A toy car's hull needs a cross wall near each end that spaces its two side plates and holds them on without glue. Measured from the hull's centre plane and the table, the plates' inner faces stand at 25 mm to each side. The plates are 3 mm thick, and each has an upright slot 19 x 3 mm centred at a height of 29 mm. Outside each plate a 3 mm thick key drops in from above; its bridge is 4.5 mm high and ends level with the slot's top. Two inner frames push tabs 10 mm high and 3 mm thick through the wall, 3.75 mm either side of centre at a height of 28.5 mm. Rubber bands draw the plates together, with about 6 N falling on each wall at rest and more when wound. Stay within 46 mm of the centre plane, where the axles end. Yearly need: 2,000.

The wall is laser-cut from 3 mm MDF, like a piece of a puzzle. Its body is 50 mm wide, so its shoulders set the distance between the plates. Above and below each ear they give 7.5 mm of edge in all, and 6 N on 7.5 x 3 mm is only 0.3 MPa.

The ears are 19 mm high and reach 36.5 mm from the centre. Their corners have a 4.5 mm radius, which helps them find the plates' slots.

A notch 4.5 mm deep is cut into each ear's top edge, just outside the plate. It takes the key's bridge, leaves 14.5 mm of ear below and a head about 5.5 mm long beyond.

The notches and the frames' slots are 2.95 mm wide, with small ribs that narrow them to 2.8 mm. The ribs crush and grip without splitting the board. The lower edge bows down and the upper edge dips in the middle.

CAD program (build123d, mm):

```python
"""Bulkhead, drawn flat: x runs across the hull from its centre plane, y up from the table, z through the board from its middle."""

from build123d import *

BOARD = 3  # set to each batch of board as measured: every slot follows it
PRESS = 0.05  # a slot's walls are this much closer than what is pressed into it
GRIP, RIB_R = 0.2, 2  # and its crush ribs this much: twice the laser's tolerance, without splitting the board
SLOT = BOARD - PRESS
RIB_PITCH = BOARD - GRIP + 2 * RIB_R
LEAD_IN = 0.5  # chamfer on tabs and keys, and at the mouths of slots
TAB = 10
INSIDE = 25  # centre plane to a side plate's inner face
OUTSIDE = INSIDE + BOARD
GEAR_PLAY = 0.75  # each side of a gear, between the inner frames
FRAME_Y = BOARD + GEAR_PLAY  # centre plane to the middle of an inner frame
BULKHEAD_BOTTOM, BULKHEAD_BELLY = 16.5, 14.5
BULKHEAD_TOP, BULKHEAD_DIP, DIP_W = 43, 39.5, 20
EAR_Z, EAR_H, EAR_OUT, EAR_R = 29, 19, 8.5, 4.5  # the headed tab that passes through a side plate
LOCK_BRIDGE = 4.5
FRAME_TAB_Z = 28.5


def mortise(width):
    """The hole for a tab or key of this width along x, with a crush rib in each long side."""
    with BuildSketch() as hole:
        Rectangle(width - PRESS, SLOT)
        with GridLocations(0, RIB_PITCH, 1, 2):
            Circle(RIB_R, mode=Mode.SUBTRACT)
    return hole.sketch


def open_slot(depth):
    """A slot for one board that runs along +x from an edge through the origin, with a flared mouth and two crush ribs."""
    half = SLOT / 2
    side = [(-LEAD_IN, half + 2 * LEAD_IN), (LEAD_IN, half), (depth, half)]
    with BuildSketch() as shape:
        Polygon(*[(x, -y) for x, y in side], *side[::-1], align=None)
        with Locations((depth / 2, 0)), GridLocations(0, RIB_PITCH, 1, 2):
            Circle(RIB_R, mode=Mode.SUBTRACT)
    return shape.sketch


notch, tab_hole = open_slot(LOCK_BRIDGE), mortise(TAB)
with BuildPart() as bulkhead:
    with BuildSketch():
        with Locations((0, EAR_Z)):
            RectangleRounded(2 * (OUTSIDE + EAR_OUT), EAR_H, EAR_R)
        with BuildLine():
            ThreePointArc((-INSIDE, BULKHEAD_BOTTOM), (0, BULKHEAD_BELLY), (INSIDE, BULKHEAD_BOTTOM))
            Line((-DIP_W / 2, BULKHEAD_DIP), (DIP_W / 2, BULKHEAD_DIP))
            for side in (-1, 1):
                Line((side * INSIDE, BULKHEAD_BOTTOM), (side * INSIDE, BULKHEAD_TOP))
                Spline((side * DIP_W / 2, BULKHEAD_DIP), (side * INSIDE, BULKHEAD_TOP), tangents=((side, 0), (side, 0)))
        make_face()
        with Locations([(side * (OUTSIDE + BOARD / 2), EAR_Z + EAR_H / 2) for side in (-1, 1)]):  # seats of the locks
            add(notch, rotation=-90, mode=Mode.SUBTRACT)
        with Locations((-FRAME_Y, FRAME_TAB_Z), (FRAME_Y, FRAME_TAB_Z)):
            add(tab_hole, rotation=90, mode=Mode.SUBTRACT)
    extrude(amount=BOARD / 2, both=True)

result = bulkhead.part
```
